A magnetic code ring, 56 x 41 x 1 mm, must turn with a motor shaft at up to 5,200 rpm in front of a sensor board, with its rear face set by gauge to 2.7 mm behind a brake. Measured from the brake's rear face, the carrier's room runs from a shaft step at 0 to a cover at 9 mm; the shaft is 25.97 mm across, ends at 8 mm and has two flats 90 degrees apart from 3 to 8 mm. The board starts at 4 mm and has a 36 mm bore, a fixed guard of 58 mm bore surrounds the ring, and the brake's stray field must be kept from the sensors. Quantity: 1,000 a year.

The carrier has to hold the ring true and block the brake's field, so it is magnetic steel, C45. It is turned, with bore and ring seat in one chucking so that the code runs true.

A disc of 56 mm, 1 mm thick, backs the whole ring. It closes the magnets' field behind the ring and stands between brake and sensors. A low pilot of 40.9 mm centres the ring for bonding.

A 34 mm boss passes through the board with 1 mm of clearance all round. Two M3 set screws in its 4 mm wall meet the shaft's flats at their middle, 5.5 mm behind the brake, where the key can reach them before the board is fitted.

The hub is 7.8 mm long. At the gauged height it stands 0.7 mm from the shaft's step and 0.5 mm from the cover, which leaves room to set the gap.

CAD program (FreeCAD, mm):

```python
"""Encoder hub. Its steel disc is the code ring's back iron, and screens the sensors from the brake's field.

Built from the disc's front face, z = 0, which sits 0.7 behind the brake's rear face; z runs toward the cover.
The X_ stations count from a plane 90 ahead of the brake's rear face.
"""

import math
import FreeCAD as App
import Part
from FreeCAD import Vector

EDGE = 0.3
X_ENCODER = 90.7
X_SHAFT_END = 98
ENCODER_BORE = 26
CODE_D, CODE_BORE, CODE_T, CODE_DISC_T = 56, 41, 1, 1
ENCODER_HUB_D = 34
SET_SCREW_Z = 4.8
SET_SCREW_ANGLES = (0, 90)


def polar(d, angle):
    return d / 2 * math.cos(math.radians(angle)), d / 2 * math.sin(math.radians(angle))


def turned(outside, inside):
    """The section with all three values at each corner, measured from its own front face."""
    front = outside[0][1]
    return tuple([(d, x - front, edge[0] if edge else 0) for d, x, *edge in side] for side in (outside, inside))


X_CODE = X_ENCODER + CODE_DISC_T
CODE_PILOT_D = CODE_BORE - 0.1
ENCODER_HUB = turned(
    [(CODE_D, X_ENCODER, EDGE), (CODE_D, X_CODE), (CODE_PILOT_D, X_CODE), (CODE_PILOT_D, X_CODE + CODE_T, EDGE),
     (ENCODER_HUB_D, X_CODE + CODE_T), (ENCODER_HUB_D, X_SHAFT_END + 0.5, EDGE)],
    [(ENCODER_BORE, X_ENCODER, EDGE), (ENCODER_BORE, X_SHAFT_END + 0.5, EDGE)])


def half_section(outside, inside):
    """The face that a turned piece is revolved from."""
    corners = outside + inside[::-1]
    points = []
    for i, (d, z, bevel) in enumerate(corners):
        corner = Vector(d / 2, 0, z)
        if bevel:
            for near_d, near_z, _ in (corners[i - 1], corners[(i + 1) % len(corners)]):
                along = Vector(near_d / 2, 0, near_z) - corner
                points.append(corner + along * (bevel / along.Length))
        else:
            points.append(corner)
    return Part.Face(Part.makePolygon(points + points[:1]))


hub = half_section(*ENCODER_HUB).revolve(Vector(0, 0, 0), Vector(0, 0, 1), 360)
for angle in SET_SCREW_ANGLES:
    hub = hub.cut(Part.makeCylinder(3 / 2, ENCODER_HUB_D, Vector(0, 0, SET_SCREW_Z), Vector(*polar(2, angle), 0)))

result = hub
Part.show(result)
```
